Design the face round the two door openings of a delivery robot's cabin. Heights are from the floor, widths from the centreline, in mm.

- Cabin: 390 wide. A skirt ends at 434 and forms the lower sill; the head starts at 960. Side shells begin 20 behind the face.
- Compartments: 310 x 240 clear, sills at 440 and 710. Their mouths lie 3 behind the face. The upper one's front edge, underside at 704, needs support.
- Door leaves: backs 2 ahead of the face, fronts 13 ahead, with a gap from 695 to 706 between upper and lower.
- Door arms: 89 to 137 above each sill, passing the face as far out as 182.
- Door links: sweep 244 to 248 above each sill, out to 170.
- Door brackets behind: M3 nuts at ±173, 57 above and below 558.6 and 828.6.
- Locks: faces 11.6 x 25.6 at ±176, heights 652 and 922; each holds 300 N forward, 6 above its middle.
- 2,000 a year.

Skirt and head already close the bottom and top, so the frame needs only two jambs and a cross bar between the compartments, from 690 to 710. I mould it in ABS with 3 mm walls and a 20 mm deep rim, which stiffens the jambs and meets the side shells.

Each opening is 310 wide. It widens to 185 from centre between 86 and 151 above the sill, which clears the arm by about 3 mm, and to 172 above the compartment for the link. A hollow band 8 mm high stands 13 mm proud on the cross bar and fills the gap between the leaves, flush with their fronts. Behind it a 12 mm ledge carries the upper compartment.

The locks sit behind 12 x 26 openings, so a pull on a door presses them against the wall. Eight 3.8 mm holes take the bracket screws. Every opening faces forward, so two mould halves are enough.

The bracket screws alone would leave the upper jambs too weak for their locks. The jambs would stand free above the top screws, and 300 N pulls 42 mm higher: 12.7 N m on a section modulus of about 316 mm³ gives 40 MPa at the rim's rear edge, and ABS yields at about that. So each upper jamb has one more 3.8 mm hole, at ±175 and 946 high, for an M3 screw into a steel strap from the cabin's upright behind it; held on both sides of the lock, the jamb sees about 13 MPa. I ask the designer of the cabin's uprights for these two straps: 8 x 3 in section, tapped M3, and 942 to 950 high, so that they pass between lock and link. Each takes about 210 N.

The model, in CadQuery:

```python
"""Front frame. z = 0 is the floor; the face lies at y = -192 and looks toward -y."""

import math
import cadquery as cq

SIDES = (1, -1)  # right, left


def paired(*points):
    """Each point and its twin on the left."""
    return [(side * x, *rest) for x, *rest in points for side in SIDES]


WALL, HEAVY_WALL, LIGHT_WALL, DRAFT, LOW_DRAFT, SEAM = 2.5, 3, 2, 1, 0.6, 1
CLEAR = {2.9: 3.3, 3: 3.4, 3.5: 4.1, 4: 4.5, 5: 5.5, 6: 6.6}
WIDTH = 450
CABIN_HALF = 195
CABIN_FRONT = -192
CABIN_Z = 434
HEAD_Z = 960
FRAME_DEPTH = 20
FRAME_R = 8
BEAD, BAND, BAND_Z = (3.5, 0.7), (374, 8), 700.5  # the rim round each opening, and the band between upper and lower doors
BAY_W = 310
BAY_H = 240
BAY_FLOORS = (710, 440)
LINER_FRONT, LINER_UNDER = CABIN_FRONT + HEAVY_WALL, 6
POCKET_Z = (86, 151)
NOTCH_X = 185
SLOT_X = 172
SLOT_H = 10
LOCK = (12, 26)
LOCK_RIM = (19, 38)
LOCK_X = 176
LOCK_Z = 212
LEAF_FRONT = -205
BRACKET_Z = 118.6
JAMB_SCREW_X = 173
JAMB_SCREW_Z = 57
JAMB_STRAP_AT = (175, 946)  # x, z of the screw that ties an upper jamb back above its lock


def facing_front(y):
    """A workplane with x to the right and z up, that extrudes toward the front."""
    return cq.Workplane("XZ", origin=(0, y, 0))


def rounded(width, height, radius):
    """A rectangle with round corners."""
    return cq.Sketch().rect(width, height).vertices().fillet(radius)


def symmetric(points):
    """The right half of an outline, closed by its mirror image."""
    return points + [(-x, y) for x, y in reversed(points)]


def slope(length, angle=DRAFT):
    return length * math.tan(math.radians(angle))


def between_seams(y):
    """The height between skirt and head, from y toward the front, closing by the draft."""
    low, high, lean = CABIN_Z + SEAM / 2, HEAD_Z - SEAM / 2, slope(100, LOW_DRAFT)
    return (
        cq.Workplane("YZ")
        .polyline([(y, low), (y - 100, low + lean), (y - 100, high - lean), (y, high)])
        .close()
        .extrude(WIDTH, both=True)
    )


def frame_body(inset=0):
    back, half = CABIN_FRONT + FRAME_DEPTH, CABIN_HALF - inset
    return (
        cq.Workplane("XY", origin=(0, 0, CABIN_Z))
        .polyline(symmetric([(half, back), (half - slope(FRAME_DEPTH - inset), CABIN_FRONT + inset)]))
        .close()
        .extrude(HEAD_Z - CABIN_Z)
        .edges("|Z")
        .edges("<Y")
        .fillet(FRAME_R - inset)
        .intersect(between_seams(back))
    )


band = (
    facing_front(CABIN_FRONT)
    .pushPoints([(0, BAND_Z)])
    .placeSketch(rounded(*BAND, 3))
    .extrude(CABIN_FRONT - LEAF_FRONT, taper=DRAFT)
    .faces("<Y")
    .edges()
    .fillet(1.5)
)
band_hollow = (
    facing_front(LINER_FRONT + 1)
    .pushPoints([(0, BAND_Z)])
    .placeSketch(rounded(*(size - 2 * WALL for size in BAND), 1))
    .extrude(LINER_FRONT + 1 - LEAF_FRONT - WALL, taper=DRAFT)
)
frame = frame_body().union(band).cut(frame_body(HEAVY_WALL)).cut(band_hollow)

for floor, sill in zip(BAY_FLOORS, (0, -20)):  # the lower sill is the skirt
    bead = (
        facing_front(CABIN_FRONT)
        .pushPoints([(0, floor + (BAY_H - BEAD[0]) / 2 - 3)])
        .placeSketch(rounded(BAY_W + 2 * BEAD[0], BAY_H + BEAD[0] - 6, 7.5))
        .extrude(BEAD[1], taper=30)
    )
    jamb = [(BAY_W / 2, sill), (BAY_W / 2, POCKET_Z[0]), (NOTCH_X, POCKET_Z[0]), (NOTCH_X, POCKET_Z[1]), (BAY_W / 2, POCKET_Z[1]),
            (BAY_W / 2, BAY_H), (SLOT_X, BAY_H), (SLOT_X, BAY_H + SLOT_H + 20 + sill)]
    opening = (
        facing_front(CABIN_FRONT)
        .polyline(symmetric([(x, floor + z) for x, z in jamb]))
        .close()
        .extrude(4, both=True)
        .edges("|Y")
        .fillet(4)
    )
    locks = paired((LOCK_X, floor + LOCK_Z))
    lock_rims = (
        facing_front(CABIN_FRONT)
        .pushPoints(locks)
        .placeSketch(rounded(*LOCK_RIM, 3))
        .extrude(BEAD[1], taper=30)
    )
    lock_holes = (
        facing_front(CABIN_FRONT)
        .pushPoints(locks)
        .placeSketch(rounded(*LOCK, 2))
        .extrude(4, both=True)
    )
    screw_holes = (
        facing_front(CABIN_FRONT)
        .pushPoints(paired(*((JAMB_SCREW_X, floor + BRACKET_Z + k * JAMB_SCREW_Z) for k in SIDES)))
        .circle((CLEAR[3] + 0.4) / 2)
        .extrude(4, both=True)
    )
    frame = frame.union(bead).cut(opening).union(lock_rims).cut(lock_holes).cut(screw_holes)

ledge = (
    cq.Workplane("ZX", origin=(0, LINER_FRONT, BAY_FLOORS[0] - LINER_UNDER - LIGHT_WALL / 2))
    .rect(LIGHT_WALL, BAY_W)
    .extrude(12, taper=LOW_DRAFT)
)  # carries the upper liner
strap_holes = (
    facing_front(CABIN_FRONT)
    .pushPoints(paired(JAMB_STRAP_AT))
    .circle((CLEAR[3] + 0.4) / 2)
    .extrude(4, both=True)
)  # for the straps from the uprights

result = frame.union(ledge).cut(strap_holes)
```
